A generator set rests on a fuel base whose two long sides are outward-facing channels of 5 mm mild steel, and each channel carries up to 20 kN from above. We need the upright stiffener that stands in these channels near the ground anchors and keeps the flanges square. Inside, a channel measures 555 mm between its flanges and 60 mm from the web to the flanges' edges, with a 5 mm radius in both corners at the web. The base stands outdoors on a wet slab; 12 stiffeners go into each set, 3,600 a year.

The stiffener has to touch the web and both flanges, so it is a flat plate of 60 × 555 mm that fills the channel's section. Mild steel welds to the channel, and 5 mm matches its thickness. The plate is laser cut, with no bends.

The two corners at the web are cut off by 8 mm, which clears the channel's 5 mm bend radius. That leaves 52 mm of bearing at each end. If one rib took the whole 20 kN, the stress there would be 20,000 / (52 × 5) = 77 MPa, against a yield of 235.

As a free strut, a 60 × 5 mm strip of this length would buckle at about 4 kN. Welding its long edge to the web prevents that. Both ends are alike, so one piece serves either side of the set.

The part in build123d (millimetres):

```python
"""Tank rib."""

from build123d import *

HALF_W = 635
TANK_H = 565
TANK_T = 5
TANK_WEB = 575  # outer face of the side channels' webs
RIB_SNIPE = 8
ADD = Mode.ADD
ALONG = {"X": (1, 0, 0), "Y": (0, 1, 0), "Z": (0, 0, 1)}


def across(axis, at):
    return {"X": Plane.YZ.offset(at), "Y": Plane.XZ.offset(-at), "Z": Plane.XY.offset(at)}[axis]


def outline(points, radius=0):
    """A polygon. A third number in a point rounds that corner; radius rounds them all."""
    with BuildSketch(mode=Mode.PRIVATE) as sketch:
        Polygon(*[p[:2] for p in points], align=None)
        for u, v, r in (p for p in points if len(p) > 2):
            fillet(sketch.vertices().sort_by_distance((u, v, 0))[0], r)
        if radius:
            fillet(sketch.vertices(), radius)
    return sketch.sketch


def push(sketch, axis, start, end, mode=ADD):
    """Extrudes a section along an axis."""
    extrude(across(axis, min(start, end)) * sketch, amount=abs(end - start), dir=ALONG[axis], mode=mode)


def prism(axis, start, end, points, radius=0, mode=ADD):
    push(outline(points, radius), axis, start, end, mode)


wide, high = HALF_W - TANK_WEB, TANK_H - 2 * TANK_T
with BuildPart() as rib:
    prism("X", -TANK_T / 2, TANK_T / 2, [(RIB_SNIPE, 0), (wide, 0), (wide, high), (RIB_SNIPE, high), (0, high - RIB_SNIPE), (0, RIB_SNIPE)])

result = rib.part
```
